The top and bottom panels of a sideboard's case are veneered sheet, and their layers would show along the front and rear. This strip covers one long edge.

- The panel is 22 mm thick. Its outer face is 1,630 mm long and its inner face 1,586, with the ends at 45°.
- At both corners the strip meets an upright strip of the same width on the case end. No end grain should show on the front.
- The panel will be cut back by whatever thickness is chosen, up to 5 mm.
- The strip is not trimmed after gluing, and sleeves and hands brush it daily.
- It must match oak veneer under clear or stained lacquer.
- Each case has four, so 1,200 a year are needed.

Oak edging matches the veneer and takes the same finish. Its 2 mm thickness allows a 1 mm bevel along both outer edges while 1 mm of solid oak remains at the glue line, so the bevel never reaches the sheet's layers. More thickness would add nothing that the edge needs.

The width is exactly the panel's 22 mm, because nothing is trimmed later. The bevels don't hide a misalignment: they end 1 mm short of the glue line, where any step can be seen and felt. The strip is therefore glued flush with the panel's outer face, which leaves any small difference in thickness on the inner one.

Both ends are cut at 45° across the width, from 1,630 mm on the outer side to 1,586 on the inner. The strip follows the panel's own mitre and meets the upright strip in one continuous line. The profile is bought or run as long edging, so the only work on each piece is two saw cuts.

CAD program (FreeCAD, mm):

```python
"""Long case lipping."""

import FreeCAD as App
import Part
from FreeCAD import Vector

LIP = 2                                      # the strip's thickness
CASE_W = 1630
CASE_T = 22
EASE = 1                                     # broken edges

length = CASE_W
section = [(0, 0), (0, EASE - LIP), (EASE, -LIP),
           (CASE_T - EASE, -LIP), (CASE_T, EASE - LIP), (CASE_T, 0)]
outline = [(-length / 2, 0), (length / 2, 0),
           (length / 2 - CASE_T, CASE_T), (CASE_T - length / 2, CASE_T)]
mitres = Part.Face(Part.makePolygon(
    [Vector(x, y, 0) for x, y in outline + outline[:1]]
)).extrude(Vector(0, 0, -LIP))

strip = Part.Face(Part.makePolygon(
    [Vector(-length / 2, y, z) for y, z in section + section[:1]]
)).extrude(Vector(length, 0, 0))

result = strip.common(mitres)
Part.show(result)
```
